- The face half of a robot's head, seen from close by.
- Coordinates in mm: x from the middle, y backwards from the robot's axis, z from the floor.
- Outer form: foremost at y −80; at y 29 it is 180 wide and runs from z 1,325 to 1,530. The rear half meets it there.
- Neck: 100 across, centred at y 29, entering from below.
- Smoked window: 144 wide, 167 high, 1.4 thick, centred at z 1,419, flush with the skin.
- Light guide from behind: arcs 4.4 wide. Eyes at x ±32, z 1,426, radius 13; mouth at z 1,378, radius 18. No light may show elsewhere.
- A depth camera looks out through an area 62 × 31 at z 1,461.5.
- Circuit board: front face at y −62, holes at x ±42, z 1,372 and 1,456.
- Carrier sheet: front face at y −48, 5 mm holes at (±62, 1,418) and (±46, 1,478).
- 1,000 yearly, for five years.

No screw may show on a face, so every screw goes in from behind. I mould the shell in ABS, 3 mm thick, and paint it.

A recess 1.45 mm deep takes the 1.4 mm window and a 0.05 mm glue line, which brings the window flush. The 1.55 mm of wall left behind it serves as the light mask. It is pierced only by the three arcs and by the camera's 62 × 31 mm opening.

Eight bosses grow from the inside of the wall. Four end at y −48 for 4.2 mm thread-forming screws through the carrier sheet. Four end at y −62 for 2.9 mm screws through the board. Their pilot holes are cored in the mould.

The rear edge has three tongues and two rebates in turn round the crown and sides, so the halves can't step. A half-round cut 102 mm across clears the neck by 1 mm. All of it draws forwards or backwards, without slides.

CAD program (build123d, mm):

```python
"""Head front."""

import math
from bisect import bisect
from dataclasses import dataclass, field
from functools import cache, cached_property
from itertools import accumulate, pairwise
from build123d import *

BODY_WALL = 3.5
WALL = 3
DRAFT = 1
SEAM = 0.25
LAP, LAP_PLAY = 4, 0.2  # half laps between front and rear shells
RIB_H, RIB_T = 10, 2
INLAY, BOND = 1.4, 0.05  # bonded panels and their glue line
WELL_FLOOR = 2.5
SHELL_SCREW, SMALL_SCREW = 4.2, 2.9  # thread-forming
BODY_ROWS = ((135, 273, -275, 274, 2), (180, 262, -269, 260, 2), (263, 236, -256, 228, 2), (340, 218, -245, 202, 2), (422, 203, -234, 180, 2),
             (546, 184, -213, 152, 2), (680, 165, -188, 124, 2), (750, 155, -174, 109, 2), (820, 141, -157, 87, 2), (865, 126, -146, 67, 2),
             (915, 103, -135, 51, 2), (970, 89, -128, 54, 2), (1045, 104, -127, 87, 2), (1103, 119, -124, 113, 2.1), (1170, 137, -109, 140, 2.2),
             (1228, 145, -84, 156, 2.2), (1272, 128, -59, 144, 2.2), (1296, 105, -46, 124, 2.1), (1308, 78, -36, 98, 2))
BUTTON_AT = (0, -168, 763)
STOP_AT, SOCKET_AT, SWITCH_AT = (0, 152, 1224), (0, 176, 422), (0, 204, 276)
RELEASE_AT = (0, 127, 1150)  # held in, this button lifts the wheel brakes
SWITCH_RIM = (31, 25, 2.2)
SWITCH_TILT = 8
NECK_Y = 29
NECK_D = 100
NECK_FOOT = BODY_ROWS[-1][0]
HEAD_ROWS = ((-80, 14, 1404, 1437, 2.3), (-78, 44, 1370, 1471, 2.5), (-73, 69, 1341, 1500, 2.7), (-63, 81, 1331, 1514, 2.65), (-35, 86, 1328, 1523, 2.5),
             (29, 90, 1325, 1530, 2.5), (70, 88, 1337, 1529, 2.4), (110, 81, 1360, 1525, 2.3), (150, 64, 1390, 1515, 2.2), (176, 40, 1420, 1498, 2),
             (187, 12, 1449, 1473, 2))
FACE_Z, FACE_W, FACE_H = 1419, 144, 167
EYE_X, EYE_Z, EYE_R, MOUTH_Z, MOUTH_R = 32, 1426, 13, 1378, 18
GUIDE_W = 4.4
BROW_WINDOW = (1461.5, 62, 31)  # the depth camera's opening in the light mask: level, width, height
HEAD_LAPS = (-140, -84, -28, 28, 84, 140)
FACE_BOARD_Y, FACE_BOARD_FIX = -62, [(s * 42, z) for s in (1, -1) for z in (1372, 1456)]
HEAD_FRONT_FIX = ((62, -48, 1418), (46, -48, 1478))
WHEEL_D = 140
TRACK = 380
CASTORS = [(s * x, y) for x, y in ((108, -164), (132, 145)) for s in (1, -1)]
CASTOR_D = 75
CASTOR_H = 100
CASTOR_TRAIL = 24
SWING_X = 144
PIVOT_Y = -83
PIVOT_Z = 50
DROOP, BUMP = 9, 7  # degrees: the tyre drops 13 and rises 10; the foot of a 1:12 ramp takes 6.5, a 15 mm threshold 8.2
SIDES = (1, -1)  # the robot's left (+x) and right
FACING = Plane((0, 0, 0), (0, 1, 0), (0, 0, 1))  # rows run back along y, their low and high are z


def tan(degrees):
    return math.tan(math.radians(degrees))


@cache
def faired(rows):
    """Many rows on curves that pass through the given ones and never overshoot them."""
    steps = [math.hypot(b[0] - a[0], max(abs(v - u) for u, v in zip(a[1:4], b[1:4]))) for a, b in pairwise(rows)]
    rates = [[(v - u) / h for u, v in zip(a, b)] for (a, b), h in zip(pairwise(rows), steps)]
    slopes = [rates[0], *([2 * p * q / (p + q) if p * q > 0 else 0 for p, q in zip(a, b)] for a, b in pairwise(rates)), rates[-1]]
    out = []
    for k, h in enumerate(steps):
        for t in (i / math.ceil(4 * h) for i in range(math.ceil(4 * h))):
            out.append([(1 + 2 * t) * (1 - t) ** 2 * a + t * (1 - t) ** 2 * h * p + t * t * (3 - 2 * t) * b + t * t * (t - 1) * h * q
                        for a, b, p, q in zip(rows[k], rows[k + 1], slopes[k], slopes[k + 1])])
    return out + [list(rows[-1])]


def row_at(rows, x, wall=0):
    """The row (x, half width, low, high, fullness) at x, of the skin or of the face that lies wall under it."""
    fine = faired(rows)
    k = min(max(bisect(fine, [x]), 1), len(fine) - 1)
    t = (x - fine[k - 1][0]) / (fine[k][0] - fine[k - 1][0])
    row = [a + t * (b - a) for a, b in zip(fine[k - 1], fine[k])]
    near = [(r, math.sqrt(max(wall ** 2 - (r[0] - x) ** 2, 0))) for r in [row, *fine] if abs(r[0] - x) <= wall + 1e-6]
    return x, min(r[1] - d for r, d in near), max(r[2] + d for r, d in near), min(r[3] - d for r, d in near), row[4]


def section(x, half, low, high, power, mid, side):
    """A superellipse across X that is widest at height mid."""
    edges = []
    for top in (high, low):
        turns = [k * math.pi / 400 for k in range(401)]
        fine = [(half * math.copysign(abs(math.cos(t)) ** (2 / power), math.cos(t)), mid + (top - mid) * round(math.sin(t), 9) ** (2 / power)) for t in turns]
        run = [0, *accumulate(math.dist(a, b) for a, b in pairwise(fine))]
        spots = [(bisect(run, s := run[-1] * k / 14) - 1, s) for k in range(1, 14)]
        inner = [[u + (v - u) * (s - run[i]) / (run[i + 1] - run[i]) for u, v in zip(fine[i], fine[i + 1])] for i, s in spots]
        ways = [Vector(0, 0, way * math.copysign(run[-1] / 14, top - mid)) for way in (1, -1)]
        edges.append(Edge.make_spline([Vector(x, *p) for p in (fine[0], *inner, fine[-1])], ways, parameters=list(range(15)), scale=False))
    return Wire([edges[side < 0], Edge.make_line((x, -half, mid), (x, half, mid))] if side else edges)


@dataclass(frozen=True)
class Skin:
    """A smooth, symmetric outer form. Its widest line is straight: mid at x = 0, rising by lean. Without a mid it lies halfway between low and high."""
    rows: tuple
    mid: float = 0
    lean: float = 0

    def parting(self, x):
        return sum(row_at(self.rows, x)[2:4]) / 2 if self.mid is None else self.mid + self.lean * x

    def height(self, x, y, side, wall=0):
        """Where the skin, or the face wall under it, lies over the point x, y."""
        _, half, low, high, power = row_at(self.rows, x, wall)
        return self.parting(x) + ((high if side > 0 else low) - self.parting(x)) * (1 - abs(y / half) ** power) ** (1 / power)

    def width(self, x, z, wall=0):
        """The half width at x and height z."""
        _, half, low, high, power = row_at(self.rows, x, wall)
        mid = self.parting(x)
        return half * (1 - ((z - mid) / ((high if z > mid else low) - mid)) ** power) ** (1 / power)

    def body(self, wall=0, side=0, start=None, end=None, at=Plane.XY):
        """The solid from start to end; an end that is left out is the skin's own, closed one."""
        first, last = self.rows[0][0] if start is None else start, self.rows[-1][0] if end is None else end
        run = [first, *(r[0] for r in faired(self.rows) if first < r[0] < last), last]
        a, b = first + (wall if start is None else -bool(wall)), last - (wall if end is None else -bool(wall))
        count = min(max(len(run) // 32, 12), 40)
        stations = [a + (run[round(k * (len(run) - 1) / count)] - first) * (b - a) / (last - first) for k in range(count + 1)]
        return Solid.make_loft([at * section(*row_at(self.rows, x, wall), self.parting(x), side) for x in stations])


def beyond(point, normal, gap=0):
    """All that lies past a plane, beginning gap before it."""
    plane = Plane(Vector(point) - Vector(normal).normalized() * gap, z_dir=normal)
    return Solid.make_box(4000, 4000, 2000, plane.shift_origin(plane.from_local_coords((-2000, -2000))))


def pin(start, way, length, d, draft=0.0):
    """A round pin that is d across at its start and widens by the draft."""
    plane = Plane(start, z_dir=way)
    return Solid.make_cone(d / 2, d / 2 + length * tan(draft), length, plane) if draft else Solid.make_cylinder(d / 2, length, plane)


def oval(a, b, power=2.0, egg=0.0):
    """A closed outline with half axes a and b; egg makes it wider toward +x."""
    turns = [(math.cos(t), math.sin(t)) for t in (k * math.pi / 16 for k in range(32))]
    rim = [(c / (r := (abs(c) ** power + abs(s) ** power) ** (1 / power)), s / r) for c, s in turns]
    return Wire([Edge.make_spline([Vector(a * u, b * v * (1 + egg * u)) for u, v in rim], periodic=True)])


def oblong(w, h, r):
    """A closed rectangle with round corners."""
    outline = Wire.make_rect(w, h)
    return outline.fillet_2d(r, outline.vertices())


def tapered(plane, length, near, far):
    """A drafted prism from the outline near, on the plane, to the outline far."""
    return Solid.make_loft([plane * near, plane.offset(length) * far], ruled=True)


def slot(plane, length, w, h, r, draft=1.0):
    """A drafted oblong prism that is w by h on the plane."""
    more = length * tan(draft)
    return tapered(plane, length, oblong(w, h, r), oblong(w + 2 * more, h + 2 * more, r + more))


def less(shape, *tools):
    for tool in tools:
        shape = Part(shape.solids()) - tool
    return Part(shape.solids())


@dataclass
class Moulding:
    """A moulded shell: outer less room, drawn from its mould along pull."""
    outer: Solid
    room: Solid
    pull: tuple
    rim: list  # what trims it from the core's side
    windows: list = field(default_factory=list)  # what trims, recesses or pierces it from the show side
    bosses: list = field(default_factory=list)  # what stands in the room
    pilots: list = field(default_factory=list)  # blind holes in the bosses
    lips: list = field(default_factory=list)  # tongues that stand on the rim
    slides: list = field(default_factory=list)  # openings across the pull
    drilled: list = field(default_factory=list)  # holes made after moulding
    patch: Solid = None  # a panel is only what lies inside this

    @cached_property
    def hollow(self):
        room = less(self.room, self.bosses) if self.bosses else self.room
        return room + self.pilots if self.pilots else room

    def part(self):
        with BuildPart() as shell:
            add(self.outer)
            if self.patch:
                add(self.patch, mode=Mode.INTERSECT)
            for tool in (*self.rim, self.hollow, *self.windows, *self.slides, *self.drilled):
                add(tool, mode=Mode.SUBTRACT)
            if self.lips:
                add(self.lips)
        return shell.part

    def lap(self, edge, wall, stations):
        """Half laps along the seam edge(station, depth under the skin). The tongue changes from front shell to rear shell at each station, so neither edge can pass the other."""
        pull, half = Vector(self.pull), wall / 2

        def strip(start, end, *outlines):
            def outline(lift, *depths):
                a, b = ([edge(start + (end - start) * k / 10, depth) + pull * lift for k in range(11)] for depth in depths)
                return Wire([Edge.make_spline(a), Edge.make_line(a[-1], b[-1]), Edge.make_spline(b[::-1]), Edge.make_line(b[0], a[0])])
            return Solid.make_loft([outline(*o) for o in outlines], ruled=True)

        for k, (a, b) in enumerate(pairwise(stations)):
            if k % 2 == (pull.Y > 0):
                self.lips.append(strip(a + 2, b - 2, (1, half + LAP_PLAY / 2, wall - 0.2), (-LAP, half + LAP_PLAY, wall - 0.3)))
            else:
                self.rim.append(strip(a + 1, b - 1, (-1, half - LAP_PLAY / 2, wall + 2), (LAP + 0.5, half, wall + 2)))

    def rib(self, skin, start, end):
        """A rib on the inside of a body shell, from start to end as seen along the pull."""
        pull, a, b = Vector(self.pull), Vector(start[0], 0, start[1]), Vector(end[0], 0, end[1])
        across = (b - a).normalized().cross(pull)
        roots = [p + (0, skin.height(p.Z, p.X, pull.Y, BODY_WALL), 0) for p in (a + (b - a) * (k / 16) for k in range(17))]
        corners = ((RIB_T / 2, 2), (0.4 * RIB_T, -RIB_H), (-0.4 * RIB_T, -RIB_H), (-RIB_T / 2, 2))
        self.bosses.append(Solid.make_loft([Wire.make_polygon([root + across * u + pull * v for u, v in corners]) for root in roots]))

    def screw_boss(self, tip, length, screw=SHELL_SCREW):
        """A boss from its tip to the wall, with the pilot hole of a thread-forming screw cored down to the wall."""
        self.bosses.append(pin(tip, self.pull, length + 12, 1.95 * screw, 0.6))
        self.pilots.append(pin(Vector(tip) - Vector(self.pull), self.pull, length + 1.2, 0.8 * screw, -0.5))

    def well(self, tip, length, d=9.4, bore=4.6, floor=WELL_FLOOR):
        """A sunk well whose floor, at tip, takes a screw or a panel fitting from outside."""
        tip, pull = Vector(tip), Vector(self.pull)
        self.bosses.append(pin(tip, pull, length + 18, d + 3.6, DRAFT))
        sunk = pin(tip + pull * floor, pull, length + 18, d, DRAFT)
        self.windows.append(sunk + pin(tip - pull, pull, floor + 2, bore, DRAFT) if bore else sunk)

    def hole(self, under, d, length=14):
        """A cored hole that starts in the room, at under."""
        return pin(under, self.pull, length, d, DRAFT)


def both(points):
    """Each point and its mirror image."""
    return [(s * x, *rest) for x, *rest in points for s in SIDES]


def spot(point, out=(0, 0, 1), along=None):
    """A place whose z points out."""
    return (Plane(point, along, out) if along else Plane(point, z_dir=out)).location


HEAD = Skin(HEAD_ROWS, None)


def face_outline(more=0):
    return tapered(Plane((0, -50, FACE_Z), (0, 0, 1), (0, -1, 0)), 40, *(oval(FACE_H / 2 + g, FACE_W / 2 + g, 2.7, 0.04) for g in more))


def arc_slot(plane, length, r, middle, half, widths):
    """A drafted, round-ended slot along an arc that reaches half degrees to each side of middle."""
    def outline(w):
        at = lambda radius, a: Vector(radius, 0).rotate(Axis.Z, middle + a)
        tip = lambda s: at(r, s * half) + at(w / 2, s * (half + 90))
        return Wire([Edge.make_three_point_arc(*points) for s in SIDES for points in
                     ([at(r + s * w / 2, s * a) for a in (-half, 0, half)], (at(r + s * w / 2, s * half), tip(s), at(r - s * w / 2, s * half)))])
    return tapered(plane, length, *map(outline, widths))


def face_arcs(y, length, taper):
    """Both eyes and the mouth, drawn forward from y; they widen by taper."""
    ahead, widths = lambda x, z: Plane((x, y, z), (1, 0, 0), (0, -1, 0)), (GUIDE_W, GUIDE_W + taper)
    return [*(arc_slot(ahead(s * EYE_X, EYE_Z), length, EYE_R, 90, 80, widths) for s in SIDES), arc_slot(ahead(0, MOUTH_Z), length, MOUTH_R, -90, 40, widths)]


def head_seam(degrees, depth):
    """A point of the head's seam, at an angle from the crown and a depth under the skin."""
    _, half, low, high, power = row_at(HEAD_ROWS, NECK_Y, depth)
    u, v = math.sin(math.radians(degrees)), math.cos(math.radians(degrees))
    r = (abs(u) ** power + abs(v) ** power) ** (1 / power)
    return Vector(half * u / r, NECK_Y, (low + high) / 2 + (high - low) / 2 * v / r)


def head_half(side):
    span = (None, NECK_Y + 12) if side < 0 else (NECK_Y - 12, None)
    throat = pin((0, NECK_Y + side, NECK_FOOT), (0, 0, 1), 62, NECK_D + 2)
    m = Moulding(HEAD.body(0, 0, *span, FACING), HEAD.body(WALL, 0, *span, FACING), (0, side, 0), [beyond((0, NECK_Y, 0), (0, -side, 0), SEAM), throat])
    m.lap(head_seam, WALL, HEAD_LAPS)
    return m


def head_front():
    m = head_half(-1)
    m.windows.append(less(face_outline((-0.1, 0.6)), HEAD.body(INLAY + BOND, 0, None, -40, FACING)))
    m.windows += [*face_arcs(-72, 10, 0.3), slot(Plane((0, -68, BROW_WINDOW[0]), (1, 0, 0), m.pull), 14, *BROW_WINDOW[1:], 5)]  # light mask
    for x, y, z in both(HEAD_FRONT_FIX):
        m.screw_boss((x, y, z), reach(m, (x, y, z)))
    for x, z in FACE_BOARD_FIX:
        m.screw_boss((x, FACE_BOARD_Y, z), reach(m, (x, FACE_BOARD_Y, z)), SMALL_SCREW)
    return m


def reach(m, point):
    """How far the wall is from a point in the room, along the pull."""
    return max((hit - Vector(point)).dot(Vector(m.pull)) for hit, _ in m.room.find_intersection_points(Axis(point, m.pull)))


UP = (0, 0, 1)
FRONT, BACK = (0, -1, 0), (0, 1, 0)
STOP, RELEASE, SOCKET, SWITCH = (spot(p, BACK, (1, 0, 0)) for p in (STOP_AT, RELEASE_AT, SOCKET_AT, SWITCH_AT))
ROCKER = SWITCH * Pos(0, 0, SWITCH_RIM[2] / 2) * Rot(0, SWITCH_TILT, 0)  # switched on


def named(piece, *numbers):
    return [f"{piece}-{k}" for k in numbers]


HANDS = ((1, 1, "left"), (2, -1, "right"))
BODIES = {"frame": ["Base plate-1"], "stop button": ["Stop button head-1"], "power button": ["Power button cap-1"], "release button": ["Release button cap-1"],
          "main switch": ["Main switch rocker-1"]}
JOINTS = []
for k, s, hand in HANDS:
    BODIES[f"{hand} swing arm"] = [f"Swing arm-{k}", f"Axle clamp-{k}", f"Hub motor stator-{k}", f"Buffer-{k}", *named("Pivot bush", 2 * k - 1, 2 * k),
                                   *named("Axle clamp screw", *range(4 * k - 3, 4 * k + 1))]
    BODIES[f"{hand} wheel"] = [f"Hub motor wheel-{k}"]
    JOINTS += [{"name": f"{hand} suspension", "type": "hinge", "on": "frame", "moves": f"{hand} swing arm", "at": [s * SWING_X, PIVOT_Y, PIVOT_Z], "axis": [1, 0, 0],
                "range": [-DROOP, BUMP], "holds_by": "load"},  # the floor holds it against its spring; below 0 the wheel is in a dip
               {"name": f"{hand} wheel", "type": "hinge", "on": f"{hand} swing arm", "moves": f"{hand} wheel", "at": [s * TRACK / 2, 0, WHEEL_D / 2], "axis": [1, 0, 0]}]
for k, (x, y) in enumerate(CASTORS, 1):
    BODIES.update({f"castor fork {k}": [f"Castor fork-{k}"], f"castor wheel {k}": [f"Castor wheel-{k}"]})
    JOINTS += [{"name": f"castor swivel {k}", "type": "hinge", "on": "frame", "moves": f"castor fork {k}", "at": [x, y, CASTOR_H - 8], "axis": [0, 0, 1]},
               {"name": f"castor wheel {k}", "type": "hinge", "on": f"castor fork {k}", "moves": f"castor wheel {k}", "at": [x, y + CASTOR_TRAIL, CASTOR_D / 2], "axis": [1, 0, 0]}]
JOINTS += [{"name": "stop button", "type": "slide", "on": "frame", "moves": "stop button", "at": STOP_AT, "axis": FRONT, "range": [0, 5]},  # it latches, and a twist frees it
           {"name": "power button", "type": "slide", "on": "frame", "moves": "power button", "at": BUTTON_AT, "axis": BACK, "range": [0, 2.5]},
           {"name": "release button", "type": "slide", "on": "frame", "moves": "release button", "at": RELEASE_AT, "axis": FRONT, "range": [0, 2.5]},
           {"name": "main switch", "type": "hinge", "on": "frame", "moves": "main switch", "at": tuple(ROCKER.position), "axis": UP, "range": [0, 2 * SWITCH_TILT]}]
ACROSS = (1, 0, 0)


def end(on, by, at, out, row=ACROSS, **more):
    return {"on": on, "by": by, "at": at, "out": out, "row": row, **more}


result = head_front().part()
```
